Joins a small electric motor to the first gear of a gearbox, so that students can pull the motor out and put it back. z = 0 is the motor's mounting face, and z rises toward the gears.

- Motor: plain 3.175 mm shaft, boss up to z = 4.5, stall torque 0.49 N m, up to 19,300 rpm.
- A separate clamping ring, 7 mm bore and 8.5 mm long, sits at z = 5 to 13.5; its screw presses inward at z = 8.5.
- Ball bearing 12 × 21 × 5 mm at z = 14.5 to 19.5, inner ring 14.9 mm outside. It must take any push from the motor.
- The gear's 18-tooth spline, module 0.5 and 9.03 mm over its tips, is 3.5 mm long and must stay fixed. The gear's shoulder stands at z = 21.
- 4,000 a year.

Everything here is round and on one axis, so it is turned in 11SMnPb30, with seat, pilot and bore cut in one chucking to keep them true at 19,300 rpm.

The nose is 6.96 mm across, with a 3.2 mm bore that slips over the motor shaft. A 0.8 mm slit, 8 mm deep, lets the ring's screw close it. The nose ends at z = 5, half a millimetre clear of the boss.

A 14.5 mm flange passes the motor's push to the bearing; it is smaller than the inner ring, so it can't rub on the shield. The seat is ground to 12.006 mm for a light press.

At the other end an 18-tooth spline is broached, 9.0 mm across its tooth spaces, which grips the gear's 9.03 mm tips. Behind it a 9.6 mm groove gives the broach and its chips somewhere to run out. The wall there is still 1.2 mm.

CAD program (CadQuery, mm):

```python
"""Coupler. Takes the motor shaft in its slit nose; the first sun is pressed into its broached spline, down to the shoulder of its teeth.

Here z = 0 lies 20 mm above the motor's mounting face, toward the gears: add 20 to get the brief's z."""

import math
import cadquery as cq

DRAFT = 1
LEAD_IN = 0.3
BEARING_6801 = (12, 21, 5, 14.9)
SEAT_PRESS = 0.006
INPUT_LIP = 1.5
SPIGOT_HEIGHT = 1
MODULE = 0.5
PRESSURE_ANGLE = 20
BACKLASH = 0.05
SUN_TEETH = (24, 18)  # output stage 4:1, first stage 5:1
SPLINE_PLAY = 0.03  # between the flanks; splines are gear teeth cut down to the pitch circle
COUPLER_BEARING_Z = SPIGOT_HEIGHT - INPUT_LIP - BEARING_6801[2]
COUPLER_TOP, COUPLER_SEAT, COUPLER_FLANGE, COUPLER_FLANGE_THICK = 1, BEARING_6801[0] + SEAT_PRESS, 14.5, 1
COUPLER_NOSE, COUPLER_NOSE_LENGTH, COUPLER_SLIT, COUPLER_SLIT_DEPTH = 6.96, 8.5, 0.8, 8
COUPLER_END = COUPLER_BEARING_Z - COUPLER_FLANGE_THICK - COUPLER_NOSE_LENGTH
COUPLER_BORE = 3.2  # a slip fit on the 1/8 inch shaft of an RS-550 or RS-555
COUPLER_PILOT, COUPLER_PILOT_DEPTH, INPUT_SPLINE_LENGTH = 8.4, 5.5, 3.5
RELIEF, RELIEF_WIDTH = 9.6, 1.5  # the groove that the broach and its chips run out into
LOCK_COLLAR = 15


def polar(radius, angle):
    return radius * math.cos(math.radians(angle)), radius * math.sin(math.radians(angle))


def slope(length, angle=DRAFT):
    return length * math.tan(math.radians(angle))


def gear_points(teeth, root, tip, thickness):
    """One flank of an involute tooth, from its foot to its tip, as (radius, degrees from the tooth's middle)."""
    pitch = MODULE * teeth / 2
    base = pitch * math.cos(math.radians(PRESSURE_ANGLE))

    def involute(r):
        return math.tan(math.acos(base / r)) - math.acos(base / r)

    start = max(base, root)
    return [(r, math.degrees(thickness / 2 / pitch + involute(pitch) - involute(r))) for r in (start, (start + tip) / 2, tip)]


def gear_outline(workplane, teeth, root, tip, thickness):
    """Involute teeth with round roots, the first on +x."""
    flank, step = gear_points(teeth, root, tip, thickness), 360 / teeth
    foot, foot_angle = flank[0]
    outline = workplane.moveTo(*polar(foot, -foot_angle))
    for k in range(teeth):
        middle = k * step
        rising, falling = ([polar(r, middle + hand * a) for r, a in flank] for hand in (-1, 1))
        outline = (
            outline.threePointArc(rising[1], rising[2])
            .threePointArc(polar(tip, middle), falling[2])
            .threePointArc(falling[1], falling[0])
            .threePointArc(polar(root, middle + step / 2), polar(foot, middle + step - foot_angle))
        )
    return outline.close()


def spline_bore(teeth):
    """Teeth, root, tip and tooth thickness of the broached hole that takes a sun's cut-down teeth."""
    return teeth, MODULE * (teeth / 2 - 0.5), MODULE * teeth / 2, MODULE * math.pi / 2 - BACKLASH + SPLINE_PLAY


def coupler_profile():
    """(radius, z) of the outside, from the gear end over the bearing's seat and the flange to the nose."""
    seat, flange, nose, root = COUPLER_SEAT / 2, COUPLER_FLANGE / 2, COUPLER_NOSE / 2, COUPLER_END + COUPLER_NOSE_LENGTH
    return [(seat - LEAD_IN, COUPLER_TOP), (seat, COUPLER_TOP - LEAD_IN), (seat, COUPLER_BEARING_Z), (flange, COUPLER_BEARING_Z),
            (flange, root), (nose, root), (nose, COUPLER_END + LEAD_IN), (nose - LEAD_IN, COUPLER_END)]


bore, pilot, floor, spline_end = COUPLER_BORE / 2, COUPLER_PILOT / 2, COUPLER_TOP - COUPLER_PILOT_DEPTH, COUPLER_TOP - INPUT_SPLINE_LENGTH
section = [*coupler_profile(), (bore + LEAD_IN, COUPLER_END), (bore, COUPLER_END + LEAD_IN), (bore, floor - slope(pilot - bore, 31)),
           (pilot, floor), (pilot, COUPLER_TOP - LEAD_IN), (pilot + LEAD_IN, COUPLER_TOP)]
relief = cq.Workplane("XY", origin=(0, 0, spline_end)).circle(RELIEF / 2).extrude(-RELIEF_WIDTH)
spline = gear_outline(cq.Workplane("XY", origin=(0, 0, COUPLER_TOP)), *spline_bore(SUN_TEETH[1])).extrude(-INPUT_SPLINE_LENGTH - RELIEF_WIDTH / 2)
slit = cq.Workplane("XY", origin=(0, 0, COUPLER_END)).box(COUPLER_SLIT, LOCK_COLLAR, COUPLER_SLIT_DEPTH, centered=(True, True, False))

result = (
    cq.Workplane("XZ")
    .polyline(section)
    .close()
    .revolve(360, (0, 0), (0, 1))
    .cut(relief)
    .cut(spline)
    .cut(slit)
)
```
